- What it does: keeps a plastic fibre adapter from sliding rearward out of its frame, yet lets go when pinched from both sides.
- Datum: front wall of a recess in the adapter; x rearward, mm.
- Recess: 9.8 long, 0.15 deep, over the top and both sides; 12.6 across the sides, which run 7.75 down from the top.
- Surrounding bore: 13.1 wide. The adapter beside the recess is 12.9 wide.
- Frame, each side, centred 4.6 below the recess's top: a groove 3.1 high, 13.5 across the pair, from x 9.8 forward to 8.5. There it opens into a nest 3.3 high and 14.9 across, whose rear wall at x 8.5 takes the load.
- Forward of the nest, from x 8.0 to the frame's front, a slot at least 3.4 high goes right through each side wall of the frame. There the panel limits anything springy to 14.5 across.
- Load: 40 N rearward, shared by two sides.
- Indoors, damp, -25 to +70 °C.
- Quantity: 200,000 a year, pushed on by hand or machine without tools.

With 0.1 mm a side between adapter and bore, only thin metal fits. I use 0.2 mm stainless 301 in a hard temper, stamped in a progressive die and tumbled.

The clip is a U, 9.6 mm long. Its legs stand 12.5 mm apart inside, so they grip the 12.6 mm recess. Bends of 0.8 mm inside radius, four thicknesses, suit the temper.

A tab 2.7 mm high is cut free in each leg and flares rearward to 14.5 mm across the pair. The groove folds it about 0.5 mm; the peak stress on the way is near 800 MPa, against a yield of about 1,000.

The tips end at x 8.1. That leaves 0.4 mm to the nest's wall, or 0.2 mm when the clip has slid back in its recess, so the tabs still snap. Each tab then works as a strut 6.8 mm long, propped by the nest's outer wall. It buckles near 20.2 x 193,000 x 0.0018 / 6.8² = 150 N, against 20 N of load.

The part in OpenSCAD (millimetres):

```openscad
// Spring clip.

$fn = 96;

BODY_H = 9.45;
BODY_TOP = 3.3;
BODY_MID = BODY_TOP - BODY_H / 2;
RECESS_DEEP = 0.15;
STRIP_T = 0.2;
CLIP_R = 0.8;
CORNER_R = 0.4;
LEG_H = 7.6;
CLIP_L = 9.6;
CLIP_INSIDE = 12.5;  // the legs' ends stand closer than the recess is wide, and grip it
OPENING_X = 1;
OPENING_L = 7.6;
TAB_GAP = 0.45;
GAP_R = 0.2;
// the tabs stay within the 14.5 that the panel leaves
TAB_X = 1.3;
TAB_W = 2.7;
TAB_L = 5.8;
TAB_R = 1.6;
TAB_ANGLE = 7.5;
TIP_L = 0.6;
TIP_R = 1.6;
TIP_ANGLE = 8;
TAB_Z = BODY_MID - BODY_TOP + RECESS_DEEP;

ARC_STEPS = 6;
EPS = 0.01;

function polar(length, angle) = length * [cos(angle), sin(angle)];

// Rounds the outer corners of a 2D shape.
module rounded(r) {
    offset(r = r) offset(delta = -r) children();
}

// A spring tab: it flares from its leg, and its tip turns in again.
module clip_tab() {
    flare_r = TAB_R + STRIP_T / 2;
    knee_r = TIP_R + STRIP_T / 2;
    end_angle = TAB_ANGLE - TIP_ANGLE;
    flare_center = [TAB_X, (CLIP_INSIDE + STRIP_T) / 2 + flare_r];
    knee_center = flare_center + polar(TAB_L, TAB_ANGLE) - polar(flare_r + knee_r, TAB_ANGLE + 90);
    tip = knee_center + polar(knee_r, end_angle + 90) + polar(TIP_L, end_angle);

    // The points along one side of the strip, from the leg to the tip.
    function side(offset) = [
        flare_center - polar(flare_r - offset, 90) - [EPS, 0],
        for (i = [0 : ARC_STEPS])
            flare_center - polar(flare_r - offset, TAB_ANGLE * i / ARC_STEPS + 90),
        for (i = [0 : ARC_STEPS])
            knee_center + polar(knee_r + offset, TAB_ANGLE - TIP_ANGLE * i / ARC_STEPS + 90),
        knee_center + polar(knee_r + offset, end_angle + 90) + polar(TIP_L + EPS, end_angle)
    ];

    outer = side(STRIP_T / 2);
    inner = side(-STRIP_T / 2);

    translate([0, 0, TAB_Z])
        intersection() {
            linear_extrude(TAB_W + 2 * EPS, center = true)
                polygon(concat(outer, [for (i = [len(inner) - 1 : -1 : 0]) inner[i]]));
            // the tab's outline, with the tip's corners rounded
            translate([tip.x, tip.y, 0])
                rotate([90, 0, end_angle])
                    linear_extrude(CLIP_INSIDE / 2, center = true)
                        rounded(GAP_R)
                            translate([-2 * TAB_L, -TAB_W / 2])
                                square([2 * TAB_L, TAB_W]);
        }
}

module inside() {
    rounded(CLIP_R)
        translate([-CLIP_INSIDE / 2, -2 * LEG_H])
            square([CLIP_INSIDE, 2 * LEG_H]);
}

module clip() {
    intersection() {
        // the bent strip, with legs that run on below their ends
        translate([-EPS, 0, 0])
            rotate([90, 0, 90])
                linear_extrude(CLIP_L + 2 * EPS)
                    difference() {
                        offset(delta = STRIP_T) inside();
                        inside();
                    }
        // the legs' outline, with the corners of their ends rounded
        rotate([90, 0, 0])
            linear_extrude(2 * CLIP_INSIDE, center = true)
                rounded(CORNER_R)
                    translate([0, -LEG_H])
                        square([CLIP_L, 2 * LEG_H]);
    }
}

module opening() {
    opening_w = TAB_W + 2 * TAB_GAP;
    translate([OPENING_X, 0, TAB_Z])
        rotate([90, 0, 0])
            linear_extrude(2 * CLIP_INSIDE, center = true)
                rounded(GAP_R)
                    difference() {
                        translate([0, -opening_w / 2])
                            square([OPENING_L, opening_w]);
                        square([2 * (TAB_X - OPENING_X), TAB_W], center = true);
                    }
}

union() {
    difference() {
        clip();
        opening();
    }
    clip_tab();
    mirror([0, 1, 0]) clip_tab();
}
```
